Four such contacts carry earth and three phases through a servo motor's power socket: 240,000 a year. Datum: socket underside z = 0, positive toward the plug; y = 0 on the contact's centreline, positive rearward.

- Plug: contact section 2 × 0.4 mm, width along y, tip at z 5.6.
- Socket: plastic from z 0 to 1.8, moulded round the contact, which must not move when plugged or pulled.
- Lead: 0.5 mm² stranded wire, soldered on below the socket before the socket is fitted.
- Stator core: its top lies 3 mm below the socket, and its rear end at y −0.6. The contact must not hang over it.
- Current 2.8 A continuous, 10.8 A peak, at 200 V.
- Resin surrounds the lower end afterwards.

The plug fixes a flat section, so the blade is stamped from 0.4 mm brass C260 strip and gilded. Brass conducts well and solders easily. At 2.8 A the 0.8 mm² section carries 3.5 A/mm².

Above the plastic the blade is straight. It narrows to 0.8 mm over its last 1.2 mm, to enter the plug. Two wings, 0.4 mm each, lie at z 0.95 to 1.55, inside the plastic, and hold it both ways.

A straight tail 2 mm wide would reach to y −1, 0.4 mm over the core. So the tail is shifted 0.7 mm rearward, starts at y −0.3 and clears the core's end by 0.3 mm. The shift happens inside the plastic.

The tail ends at z −2.2, rounded, with a 1 mm eye at z −1.2. The wire is hooked through it before soldering, so the joint doesn't rely on solder alone. Beside the eye 0.5 mm of brass remains on each side, or 7 A/mm² at the continuous current.

The model, in FreeCAD:

```python
"""Power blade, drawn flat: x here is the datum's y (rearward), y is the datum's z (toward the plug), and z runs through the thickness."""

import math

import FreeCAD as App
import Part
from FreeCAD import Vector

BLADE_T, BLADE_W, BLADE_TOP, SPARE_FOOT = 0.4, 2, 5.6, 0.7
EYE, EYE_D = (0.7, -1.2), 1  # the tail's solder eye, set back from the stator core


def rounded(corners):
    """A face of (x, y, radius) corners."""
    points = [Vector(x, y, 0) for x, y, _ in corners]
    edges = []
    first = last = None
    for i, p in enumerate(points):
        radius = corners[i][2]
        start = end = p
        arc = None
        if radius:
            u = (points[i - 1] - p).normalize()
            v = (points[(i + 1) % len(points)] - p).normalize()
            half = u.getAngle(v) / 2
            setback = radius / math.tan(half)
            start, end = p + u * setback, p + v * setback
            middle = p + (u + v).normalize() * (radius / math.sin(half) - radius)
            arc = Part.Arc(start, middle, end).toShape()
        if last is None:
            first = start
        else:
            edges.append(Part.LineSegment(last, start).toShape())
        if arc:
            edges.append(arc)
        last = end
    edges.append(Part.LineSegment(last, first).toShape())
    return Part.Face(Part.Wire(edges))


def contact(width, top, foot, wing, waist):
    """Outline of a flat contact: a pointed tip, two wings that key it into the plastic at waist, and its foot."""
    w, tip = width / 2, min(0.35 * width, 0.6)
    right = [(w, foot, 0), (w, waist - 0.3, 0), (w + wing, waist - 0.3, 0.15), (w + wing, waist + 0.3, 0.15), (w, waist + 0.3, 0), (w, top - 2 * tip, 0), (w - tip, top, 0)]
    return right + [(-x, y, r) for x, y, r in right[::-1]]


EYE_L, EYE_R, EYE_FOOT = EYE[0] - BLADE_W / 2, EYE[0] + BLADE_W / 2, EYE[1] - BLADE_W / 2
SPARE_BLADE = contact(BLADE_W, BLADE_TOP, SPARE_FOOT, 0.4, 1.25)
POWER_BLADE = [*SPARE_BLADE, (EYE_L, 0, 0), (EYE_L, EYE_FOOT, 0.9), (EYE_R, EYE_FOOT, 0.9), (EYE_R, 0, 0)]


def stamped(outline, thickness, eye=None):
    part = rounded(outline).extrude(Vector(0, 0, thickness))
    if eye:
        part = part.cut(Part.makeCylinder(EYE_D / 2, thickness, Vector(*eye, 0)))
    return part


def make_power_blade():
    return stamped(POWER_BLADE, BLADE_T, EYE)


result = make_power_blade()
Part.show(result)
```
